This part turns a screw's rotation into the pull that closes a prosthetic finger. Datum: the axis of the cross pin that joins it to the finger's link, with the finger open. Up is toward the finger.

- It slides in a 7.1 mm bore, whose mouth is 9.35 mm below the datum.
- The screw is Tr 4 x 1, threaded from 40.75 to 22.75 mm below.
- A fixed dog, 2 mm across, points in from one side, square to the cross pin, 16.75 mm below. Its tip is 2.8 mm from the axis. It must stop rotation, and also stop the part at this open position.
- The link is a 2.8 mm blade with a 2.7 mm end radius, and may slide 3.5 mm down past the pin.
- The pin tapers from 2.14 to 2.01 mm over 6.6 mm.

Working travel is 11.2 mm down. At 11.85 mm the whole part must be inside the bore, for assembly. The pull is 220 N driven and 600 N at rest. 2,000 a year.

Thread length comes first. The part reaches 28 mm below the pin, so about 5 turns are still engaged in the open position. 600 N on 5 turns of roughly 5.5 mm² each is 22 MPa. The tapped length is 17.5 mm, enough for the screw to run in as the finger closes.

Its top is 2.5 mm above the pin, which puts it flush with the bore's mouth after 11.85 mm. The outside is 7 mm, 0.1 mm under the bore.

A slot 3 mm wide takes the blade. Its floor is 6.3 mm below the pin, 0.1 mm clear of the link at the end of its slide. The cross hole is stepped, 2.1 and 2.0 mm, to seat the taper.

The keyway is 2.1 mm wide and 0.8 mm deep. It leaves 0.7 mm over the thread, and its lower end is the open stop.

Phosphor bronze runs well on a steel screw. It is turned, tapped and milled, then nickel-plated with the tapped bore plugged, so that the thread stays bare bronze.

The model, in build123d:

```python
"""Spindle nut.

The part's origin is the cross pin's axis, with +Z toward the finger.
CRANK, GUIDE_FLOOR and KEY_Z are measured from the finger's knuckle pivot, 2.25 mm above that axis when the finger is open.
"""

import math
from collections import namedtuple
from build123d import *

CRANK = (7.8, -35)  # drive pin on the proximal segment; its arm is 6.1 mm in the open hand and in the fist, and longer between
LINK_LENGTH = 9
GUIDE_FLOOR = -11.5
NUT_X, NUT_D, NUT_L, NUT_PIN, NUT_SLOT, NUT_SLOT_DEEP, NUT_THREAD = -7, 7, 30.5, 2.5, 3, 8.8, 17.5
LEAD_D = 4
LEAD = 1
KEY_Z = -19
DOG = (2, 1.5)
KEY_PLAY = 0.1
SPIGOT_D = 8.6


def polar(radius, angle):
    """(x, z) of a point, its angle counted from +Z toward +X."""
    return radius * math.sin(math.radians(angle)), radius * math.cos(math.radians(angle))


def heading(a, b):
    return math.degrees(math.atan2(b[0] - a[0], b[1] - a[1]))


def at(point, angle=0, y=0):
    """A place in the XZ plane, its Z axis turned toward +X."""
    return Pos(point[0], y, point[1]) * Rot(0, angle, 0)


def aim(origin, way):
    return Plane(origin, z_dir=way).location


def outline(corners):
    """A face round (u, v, radius) circles, taken anticlockwise; radius 0 is a sharp corner, a negative one a hollow."""
    rings = [(Vector(c[0], c[1]), c[2] if len(c) > 2 else 0) for c in corners]
    lines = []
    for (a, ra), (b, rb) in zip(rings, rings[1:] + rings[:1]):
        out = (b - a).normalized().rotate(Axis.Z, -math.degrees(math.acos((ra - rb) / (b - a).length)))
        lines.append((a + out * ra, b + out * rb))
    edges = []
    for (a, b), (c, _) in zip(lines, lines[1:] + lines[:1]):
        edges.append(Edge.make_line(a, b))
        if (c - b).length > 1e-6:
            edges.append(Edge.make_tangent_arc(b, b - a, c))
    return Face(Wire(edges))


def along_x(corners, x0, x1):
    """A prism of a (y, z) outline."""
    return Solid.extrude(Plane.YZ.offset(x0) * outline(corners), (x1 - x0, 0, 0))


def along_z(corners, z0, z1):
    """A prism of an (x, y) outline."""
    return Solid.extrude(Plane.XY.offset(z0) * outline(corners), (0, 0, z1 - z0))


def oblong(u0, u1, v0, v1, r=0):
    return [(u0 + r, v0 + r, r), (u1 - r, v0 + r, r), (u1 - r, v1 - r, r), (u0 + r, v1 - r, r)]


def block(x0, x1, y0, y1, z0, z1):
    return along_z(oblong(x0, x1, y0, y1), z0, z1)


def turned(profile):
    """A solid of (radius, z) corners about Z."""
    return Solid.revolve(Plane.XZ * outline(profile), 360, Axis.Z)


class Hole(namedtuple("Hole", "at along d depth kind drilled sink pitch", defaults=("drill", 0, 0, 0))):
    """A hole from its mouth. kind: drill, ream or tap; drilled: depth of a blind hole's drill; sink: diameter of its chamfer."""

    @property
    def lead(self):
        return self.pitch or {1.6: 0.35, 2: 0.4, 3: 0.5, 4: 0.7}[self.d]

    @property
    def drill(self):
        return round(20 * ({"drill": self.d, "ream": self.d - (0.1 if self.d < 4 else 0.2)}.get(self.kind) or self.d - self.lead)) / 20

    def room(self):
        r, core = self.d / 2, self.drill / 2
        mouth = [(self.sink / 2, -1), (self.sink / 2, 0), (r, self.sink / 2 - r)] if self.sink else [(r, 0)]
        end = [(core, self.depth), (core, self.drilled), (0, self.drilled + 0.39 * core)] if self.drilled else [(0, self.depth)]
        return aim(self.at, self.along) * turned([(0, mouth[0][1]), *dict.fromkeys([*mouth, (r, self.depth), *end])])

    def thread(self):
        return {"male": False, "d": self.d, "pitch": self.lead, "from": self.at, "to": tuple(Vector(self.at) + Vector(self.along) * self.depth)}


Y = (0, 1, 0)
Z = (0, 0, 1)
NEG_Y = (0, -1, 0)


def cross_hole(point, d, half, sink=0):
    """A reamed hole along Y, across the part."""
    return Hole((point[0], half, point[1]), NEG_Y, d, 2 * half, "ream", sink=sink)


def rooms(holes):
    return [hole.room() for hole in holes]


def drive_places(knuckle, crank, flexion, link=LINK_LENGTH):
    pin = polar(crank[0], crank[1] - flexion)
    nut = (NUT_X, pin[1] - math.sqrt(link**2 - (pin[0] - NUT_X) ** 2))
    return {"knuckle": knuckle, "segment": knuckle * Rot(0, -flexion, 0), "nut": knuckle * at(nut), "link": knuckle * at(nut, heading(nut, pin))}


def solid_of(profile):
    return turned([(0, profile[0][1]), *profile, (0, profile[-1][1])])


NUT_END = NUT_PIN - NUT_L
NUT_PROFILE = [(NUT_D / 2 - 0.3, NUT_END), (NUT_D / 2, NUT_END + 0.3), (NUT_D / 2, NUT_PIN)]
NUT_BORE = Hole((0, 0, NUT_END), Z, LEAD_D, NUT_THREAD, "tap", drilled=NUT_THREAD + 3, pitch=LEAD)
NUT_HOLES = [cross_hole((0, 0), 2, 4), Hole((0, -4, 0), Y, 2.1, 4, "ream")]  # a stepped seat for the taper pin
NUT_OPEN, NUT_WITHDRAWN = drive_places(Location(), CRANK, 0)["nut"].position.Z, GUIDE_FLOOR - NUT_PIN - 0.1
KEYWAY = [(0, KEY_Z - z + KEY_PLAY / 2, (DOG[0] + KEY_PLAY) / 2) for z in (NUT_OPEN, NUT_WITHDRAWN)]
KEYWAY_FLOOR = SPIGOT_D / 2 - DOG[1] - KEY_PLAY

with BuildPart() as nut:
    add(solid_of(NUT_PROFILE))
    add(block(-5, 5, -NUT_SLOT / 2, NUT_SLOT / 2, NUT_PIN - NUT_SLOT_DEEP, 5), mode=Mode.SUBTRACT)
    add(along_x(KEYWAY, -NUT_D, -KEYWAY_FLOOR), mode=Mode.SUBTRACT)
    add(rooms([NUT_BORE, *NUT_HOLES]), mode=Mode.SUBTRACT)

result = nut.part
```
